Inside a robot's screen head, one piece must press the display into its frame and hang the whole 0.9 kg head on its tilting fork. From the middle of the face (x across, y up) and the glass, the plastic frame offers four screw bosses 10.2 mm deep at (±102, 35) and (±102, −48), and the display's back, 8 mm deep, bears two 3 mm foam pads; behind, on M3 screws, come the fork at (±22, −12 and −40), a chin liner at (±46, −57), and a computer on 8 mm standoffs at (±46, 11 and 47), whose flat cable comes forward near (72, 29). Other 6 mm bosses pass at (±102, −24) and (±80, 60), a push on the head's top twists the fork with 1.9 N m, and 1,500 are needed yearly.

Display, fork and computer all lie parallel, so a flat plate serves them: 3.04 mm aluminium 5052-H32, laser-cut and tapped. Aluminium keeps weight off the tilt axis, and the thickness holds M3 threads, so fork and chin liner need no nuts.

The plate is 216 × 110 mm and reaches the frame's four bosses. Resting on them at 10.2 mm, it squeezes the 3 mm foam to 2.2 mm, which holds the display in its seat without hard contact.

The fork's screws are 28 mm apart in height, so 1.9 N m puts 1.9 / 0.028 / 2 = 34 N on each.

Two small ears below carry the chin liner. Slots at the sides clear the bosses at (±102, −24), and a 42 × 26 mm window lets the flat cable through. Reamed 4.2 mm holes take clinched standoffs for the computer, and two slots hold a cable tie.

The part in CadQuery (millimetres):

```python
"""Display carrier. x and y start from the middle of the face; z = 0 is the plate's back, 13.24 mm behind the glass, and z points to the glass."""

import cadquery as cq

SIDES = (1, -1)
TILT_DROP = 26
CLEAR = {2: 2.4, 3: 3.4, 4: 4.5, 5: 5.5, 6: 6.2}
CARRIER_SCREWS = [(s * 102, y) for s in SIDES for y in (35, -48)]
HEAD_SCREWS = [(s * x, y) for s in SIDES for x, y in ((80, 60), (102, -24))]
THROAT_SCREWS = [(s * 46, -57) for s in SIDES]
FORK_SCREWS = [(s * 22, -TILT_DROP + t * 14) for s in SIDES for t in SIDES]
COMPUTER_Y = 29
COMPUTER_HOLES = (92, 36)
TIE_BRIDGE = (-72, 22)
CLINCH_D = 4.2  # hole for a self-clinching M3 standoff
SHEET = 3.04


def corners(w, h):
    return [(s * w / 2, t * h / 2) for s in SIDES for t in SIDES]


def rounded(places, w, h, r):
    """Sheet-thick rectangles with rounded corners."""
    return cq.Workplane("XY").pushPoints(places).rect(w, h).extrude(SHEET).edges("|Z").fillet(r)


def tie_bridge(at):
    """Places of the two slots for a cable tie."""
    return [(at[0] + s * 5, at[1]) for s in SIDES]


plate = rounded([(0, -1)], 216, 110, 5)
for place in THROAT_SCREWS:
    plate = plate.union(rounded([place], 16, 12, 4))
plate = plate.cut(
    cq.Workplane("XY")
    .pushPoints([(x * 1.1, y) for x, y in HEAD_SCREWS[1::2]])
    .slot2D(20 + 9, 9)
    .extrude(SHEET)
)
plate = plate.cut(rounded([(72, COMPUTER_Y)], 42, 26, 3))  # way for the display's flat cable

result = (
    cq.Workplane("XY")
    .add(plate.val())
    .pushPoints(tie_bridge(TIE_BRIDGE))
    .slot2D(7, 3, 90)
    .cutBlind(SHEET)
    .pushPoints(CARRIER_SCREWS)
    .circle(CLEAR[3] / 2)
    .cutBlind(SHEET)
    .pushPoints(FORK_SCREWS + THROAT_SCREWS)
    .circle(3 / 2)
    .cutBlind(SHEET)
    .pushPoints([(x, COMPUTER_Y + y) for x, y in corners(*COMPUTER_HOLES)])
    .circle(CLINCH_D / 2)
    .cutBlind(SHEET)
)
```
